Where a robot's cables run up through its turning waist, they must be tied at both ends so that the free length between twists evenly. This bracket holds the bundle on the waist's axis, 70 mm above a flat floor; the same piece serves the fixed and the turning casting, so 200 are needed a year. Each floor has two M4 threads 10 mm apart in line with the axis, the nearer one 44 mm from it below and 46 mm above, where a 42 mm cable hole surrounds the axis; keep 8 mm from the axis free for the bundle, take a 4.8 mm cable tie that can't slip, and allow for a pull of 50 N while the cables are threaded.

One angle of sheet is enough: a foot on the floor and an upright beside the bundle. It is laser-cut from 3 mm stainless 304, 20 mm wide, with a single bend, so it needs no tool and no paint, and tumbling takes the edges off that could cut a cable.

The upright stands 8 mm from the axis below and 10 mm above, and is 76 mm high. At 70 mm, a notch 5 mm wide and 2 mm deep in each edge keeps the tie from sliding. The foot runs out to 61 mm, so that it bridges the cable hole and lands on solid floor at the screws.

A pull towards or away from the screws bends the foot most at its first screw hole, where 15.5 mm of width is left. There, 50 N × 68.5 mm over 23 mm³ gives about 147 MPa, below the steel's yield of some 205.

The model, in FreeCAD:

```python
"""Cable bracket."""

import math
import FreeCAD as App
import Part
from FreeCAD import Vector

CLEAR = {2: 2.4, 2.5: 2.9, 3: 3.4, 4: 4.5, 5: 5.5, 6: 6.6, 10: 11, 12: 13.5}
BRACKET_X, BRACKET_HEIGHT, BRACKET_TIE, BRACKET_WIDTH, BRACKET_SHEET, BRACKET_SCREWS = 8, 76, 70, 20, 3, [(44, 0), (54, 0)]

BRACKET_END = BRACKET_SCREWS[-1][0] + 7
BRACKET_NOTCH = (5, 2)  # on both edges, for the cable tie

x, t, (width, depth) = BRACKET_X, BRACKET_SHEET, BRACKET_NOTCH


def point(px, pz):
    return Vector(px, -BRACKET_WIDTH / 2, pz)


def bend(radius):
    """The middle of a bend's arc, about the common centre of both bends."""
    reach = radius * math.sqrt(0.5)
    return point(x + 2 * t - reach, 2 * t - reach)


edges = [
    Part.Arc(point(x, 2 * t), bend(2 * t), point(x + 2 * t, 0)),
    Part.LineSegment(point(x + 2 * t, 0), point(BRACKET_END, 0)),
    Part.LineSegment(point(BRACKET_END, 0), point(BRACKET_END, t)),
    Part.LineSegment(point(BRACKET_END, t), point(x + 2 * t, t)),
    Part.Arc(point(x + 2 * t, t), bend(t), point(x + t, 2 * t)),
    Part.LineSegment(point(x + t, 2 * t), point(x + t, BRACKET_HEIGHT)),
    Part.LineSegment(point(x + t, BRACKET_HEIGHT), point(x, BRACKET_HEIGHT)),
    Part.LineSegment(point(x, BRACKET_HEIGHT), point(x, 2 * t)),
]
profile = Part.Face(Part.Wire([edge.toShape() for edge in edges]))
part = profile.extrude(Vector(0, BRACKET_WIDTH, 0))

for side in (1, -1):
    corner = Vector(x - 1.5 * t, side * BRACKET_WIDTH / 2 - depth, BRACKET_TIE - width / 2)
    part = part.cut(Part.makeBox(3 * t, 2 * depth, width, corner))

for sx, sy in BRACKET_SCREWS:
    part = part.cut(Part.makeCylinder(CLEAR[4] / 2, t, Vector(sx, sy, 0)))

result = part
Part.show(result)
```
